On the upright output shaft of a gear reducer, this piece carries thrust from the gear wheel's hub up to the inner ring of a taper roller bearing. The shaft is 105.035 mm across here. The hub's top face is flat from 113 to 144 mm in diameter, but for one keyway 28 mm wide; 20.975 mm above it lies the flat underside of a thin sheet pan, which the bearing's ring clamps from above. Thrust reaches 1,700 N, everything turns together at 117 rpm, and an error in height shifts the bearing, which shims correct only in steps of 0.05 mm. It works in oil mist at up to 125 °C, and 400 are made a year.

What counts is the distance between two faces, so this is a plain ring, turned from C45 tube and faced on both ends to 20.975 mm, with one face held within 0.05 mm of its place from the other.

The bore is 105.2 mm, which slides over the 105.035 mm shaft by hand. That is only 0.165 mm of play, and the general tolerance of ISO 2768-m, ±0.3 mm at this size, would let through rings that do not go on. So the bore needs limits of its own on the drawing: 105.2 to 105.3 mm. Nothing needs to be pressed, because the bearing clamps the stack.

The outside is 122 mm. With 0.5 mm chamfers the ring touches the hub from 113 to 121 mm, a band 4 mm wide. Less the keyway that is about 1,360 mm², so 1,700 N presses with only 1.3 MPa, far below what bronze or steel would notice. The chamfers also keep burrs off the seating faces, where they would tilt the bearing.

CAD program (CadQuery, mm):

```python
"""Wheel spacer."""

import cadquery as cq

HUB_HALF = 35
WHEEL_BEARING = (105, 160, 35, 35, 26, 13, 16.5)  # 32021 X
WHEEL_END_PLAY = 0.05
CARRIER_SEAT = 100
LEAVES = THICK_LEAF, MEDIUM_LEAF, THIN_LEAF = 0.3, 0.15, 0.05  # a mean shim pack; the fitter picks leaves for 0.05 to 1
SHIM = round(sum(LEAVES), 2)
CUP_FLOOR = 8.5
COLLAR_D = 122
RETAINER_T = 1
WHEEL_CUP = CARRIER_SEAT + SHIM - CUP_FLOOR
WHEEL_CONE = WHEEL_CUP - WHEEL_BEARING[2] - WHEEL_END_PLAY / 2
SPACER_L, SPACER_BORE = WHEEL_CONE - RETAINER_T - HUB_HALF, WHEEL_BEARING[0] + 0.2

spacer = (
    cq.Workplane("XY")
    .circle(COLLAR_D / 2)
    .circle(SPACER_BORE / 2)
    .extrude(SPACER_L)
    .edges("%CIRCLE")
    .chamfer(0.5)
)

result = spacer
```
